This part closes the hot end of a thermometer's stem, anchors the sensing coil and guides the end of its shaft. Heights run into the tube from its end face.

- Tube: stainless, Ø4.8 outside, Ø4.0 bore. The joint must be tight against smoke.
- Coil: 0.2 × 2 mm strip, bore 3.2 mm, pitch 2.5 mm, starting at 2 mm. Its first half turn is held here and must not creep round. The free turns tighten to a bore of 2.96 mm at 450 °C and must not touch anything.
- Shaft: Ø0.8, end at 1.2 mm cold and 0.5 mm hot. It turns about 320°. When the lid is dropped it can jump 3.95 mm away from the tip, and must not leave its guide.
- Outside the tube, up to 3 mm of length is free.
- Cooking fumes, 450 °C, no lubricant.
- 20,000 a year.

Tube and coil are both best welded at 450 °C, so the plug is stainless 304, turned in two chuckings: spigots and hole first, the rounded tip second.

The tip is Ø4.8 and 1.5 mm long, flush with the tube for a clean seam. A 3.9 mm spigot centres it and ends at 2 mm, as a shoulder that sets the coil's start.

The coil's half turn rises 1.25 mm, so the arbor of Ø3.15 is that long: it backs the strip's edge nearest the shoulder round the lap, for a seam weld. A 0.65 mm taper then drops to Ø2.4, which leaves the hot coil about 0.28 mm a side.

This thinner pilot runs on to 6.5 mm to lengthen the guide. The hole is 0.9 mm and goes down to the tube's end plane. The shaft stands 5.3 mm in it when cold, so 1.35 mm remains after the jump, about 1 mm of it below the countersink. A 1.5 mm countersink leads the shaft in.

The model, in FreeCAD:

```python
"""Plug."""

import FreeCAD as App
import Part
from FreeCAD import Vector

STEM_D = 4.8
TIP_H = 1.5
TIP_R = 0.8
STEM_BORE, SLIP, PLUG_L = 4, 0.1, 2
BEARING_D, PIVOT_MOUTH = 0.9, 1.5
PIVOT_L = 6.5  # the shaft is still in it after its jump of 3.95 when the lid is dropped
HELIX_PITCH = 2.5
LAP_TURNS, ARBOR_D = 0.5, 3.15  # each end is welded along its whole lap, against a shoulder
PILOT_D, PILOT_L, TAPER_L = 2.4, 4.5, 0.65  # lead-in; it clears the free turns, whose bore is 2.96 when hot
ARBOR_L = LAP_TURNS * HELIX_PITCH

top = PLUG_L + PILOT_L

tip = Part.makeCylinder(STEM_D / 2, TIP_H, Vector(0, 0, -TIP_H))
tip = tip.makeFillet(TIP_R, [e for e in tip.Edges if e.BoundBox.ZMax < -TIP_H / 2])

plug = tip.multiFuse(
    [
        Part.makeCylinder((STEM_BORE - SLIP) / 2, PLUG_L),
        Part.makeCylinder(ARBOR_D / 2, ARBOR_L, Vector(0, 0, PLUG_L)),
        Part.makeCone(ARBOR_D / 2, PILOT_D / 2, TAPER_L, Vector(0, 0, PLUG_L + ARBOR_L)),
        Part.makeCylinder(
            PILOT_D / 2, PILOT_L - ARBOR_L - TAPER_L, Vector(0, 0, PLUG_L + ARBOR_L + TAPER_L)
        ),
    ]
)

mouth_h = (PIVOT_MOUTH - BEARING_D) / 2  # 90 degree countersink
plug = plug.cut(Part.makeCylinder(BEARING_D / 2, PIVOT_L, Vector(0, 0, top - PIVOT_L)))
plug = plug.cut(
    Part.makeCone(BEARING_D / 2, PIVOT_MOUTH / 2, mouth_h, Vector(0, 0, top - mouth_h))
)

result = plug.removeSplitter()
Part.show(result)
```
